Two cables from a control cabinet plug in at the back of a robot's base. This piece holds their sockets and covers the 28° opening in the cable drum behind them.

Origin: the robot's vertical axis at floor level; the back is toward -x.
- Fixing points on the plane x = -510: M8 at y = -60, 0 and 60, z = 104, and one at y = 0, z = 546.
- Motor socket at z = 270: window 35 × 112 mm, four M4 screws at ±16 and ±65.
- Data socket at z = 450: window 21 × 21 mm, four M4 screws at ±14.15 each way.
- The motor socket carries 400 V. The robot's base, which takes the three lower M8 screws, is earthed.
- The drum's outer radius is 435 mm, from z = 127 to 570.
- A deck turns overhead, from z = 576 up and out to radius 480.
- Pull on a plugged cable: 300 N. Water must run out.
- 25 a year.

The sockets need a flat back, and the opening needs sides and a roof. One blank of 3.04 mm DC01, laser-cut and bent, gives all of them, with every cutout in the same flat face.

The box is 250 mm wide. Its sides reach forward to x = -422, which leaves just over 4 mm to the curved drum, so paint doesn't rub. The roof ends at z = 566, 10 mm under the turning deck. Small gaps between roof and sides keep the bends from running into each other.

Below the sides the back continues as a tongue 170 mm wide, which takes the three lower screws. With the single hole at the top, the back is held at both ends and a pull on a cable can't rock it. The bottom stays open as a drain. Paint protects it.

Painted all over, though, the box would have no sure earth, and a damaged 400 V core could make it live. So the tongue's whole front face is masked before painting, and bare metal meets bare metal on the base; if only spots round the holes were bare, the paint about them would hold the two apart. The base's designer is asked to keep the face under the tongue bare as well, 2 mm beyond the tongue at both sides and below: 174 mm wide, from z = 84 to the face's upper edge at 128. Coat both bare faces with petroleum jelly against rust before the box goes on. Check the earth with a meter once the screws are tight.

The model, in CadQuery:

```python
"""Connector box."""

import cadquery as cq

CLEARANCE = {4: 4.5, 8: 9}


def grid(us, vs):
    return [(u, v) for u in us for v in vs]


HOOP_Z = 546
BOX_X = -510
BOX_LUG_FROM = 78
BOX_SCREWS = grid((-60, 0, 60), (104,))
BOX_SHEET, BOX_BEND, BOX_HALF, BOX_DEPTH, BOX_FROM, BOX_TO = 3.04, 4, 125, 88, 132, 566
BOX_ROOF, BOX_TONGUE = 70, 85
# each socket: z, window, screws
MOTOR_SOCKET = (270, (35, 112), grid((-16, 16), (-65, 65)))  # bulkhead housing of a heavy-duty connector, size 24 B
DATA_SOCKET = (450, (21, 21), grid((-14.15, 14.15), (-14.15, 14.15)))  # M23 circular connector, flange 35


def socket_cutouts(socket):
    z, window, screws = socket
    opening = (
        cq.Workplane("YZ", origin=(back, 0, z))
        .rect(*window)
        .extrude(BOX_SHEET)
        .edges("|X")
        .fillet(4)
    )
    holes = (
        cq.Workplane("YZ", origin=(back, 0, z))
        .pushPoints(screws)
        .circle(CLEARANCE[4] / 2)
        .extrude(BOX_SHEET)
    )
    return opening.union(holes)


back, front, corner = BOX_X - BOX_SHEET, BOX_X + BOX_DEPTH, BOX_BEND + BOX_SHEET
inner_half = BOX_HALF - BOX_SHEET
bend_x = back + corner  # where the bends run out into the sides and the roof

# back and side walls
walls = (
    cq.Workplane("XY", origin=(0, 0, BOX_FROM))
    .moveTo(front, BOX_HALF)
    .lineTo(bend_x, BOX_HALF)
    .tangentArcPoint((back, BOX_HALF - corner), relative=False)
    .lineTo(back, corner - BOX_HALF)
    .tangentArcPoint((bend_x, -BOX_HALF), relative=False)
    .lineTo(front, -BOX_HALF)
    .lineTo(front, -inner_half)
    .lineTo(bend_x, -inner_half)
    .tangentArcPoint((BOX_X, BOX_BEND - inner_half), relative=False)
    .lineTo(BOX_X, inner_half - BOX_BEND)
    .tangentArcPoint((bend_x, inner_half), relative=False)
    .lineTo(front, inner_half)
    .close()
    .extrude(BOX_TO - corner - 2 - BOX_FROM)
)

# roof, bent forward from the back
roof = (
    cq.Workplane("XZ")
    .moveTo(BOX_X + BOX_ROOF, BOX_TO)
    .lineTo(bend_x, BOX_TO)
    .tangentArcPoint((back, BOX_TO - corner), relative=False)
    .lineTo(back, BOX_FROM)
    .lineTo(BOX_X, BOX_FROM)
    .lineTo(BOX_X, BOX_TO - corner)
    .tangentArcPoint((bend_x, BOX_TO - BOX_SHEET), relative=False)
    .lineTo(BOX_X + BOX_ROOF, BOX_TO - BOX_SHEET)
    .close()
    .extrude(BOX_HALF - corner - 2, both=True)
)

# the tongue earths the box: its whole front face is masked before painting, and coated with petroleum jelly before fitting
tongue_from = BOX_LUG_FROM + 8
tongue = (
    cq.Workplane("XY", origin=(back, 0, tongue_from))
    .box(BOX_SHEET, 2 * BOX_TONGUE, BOX_FROM - tongue_from, centered=(False, True, False))
)

screw_holes = (
    cq.Workplane("YZ", origin=(back, 0, 0))
    .pushPoints([*BOX_SCREWS, (0, HOOP_Z)])
    .circle(CLEARANCE[8] / 2)
    .extrude(BOX_SHEET)
)

result = (
    walls.union(roof)
    .union(tongue)
    .cut(socket_cutouts(MOTOR_SOCKET))
    .cut(socket_cutouts(DATA_SOCKET))
    .cut(screw_holes)
)
```
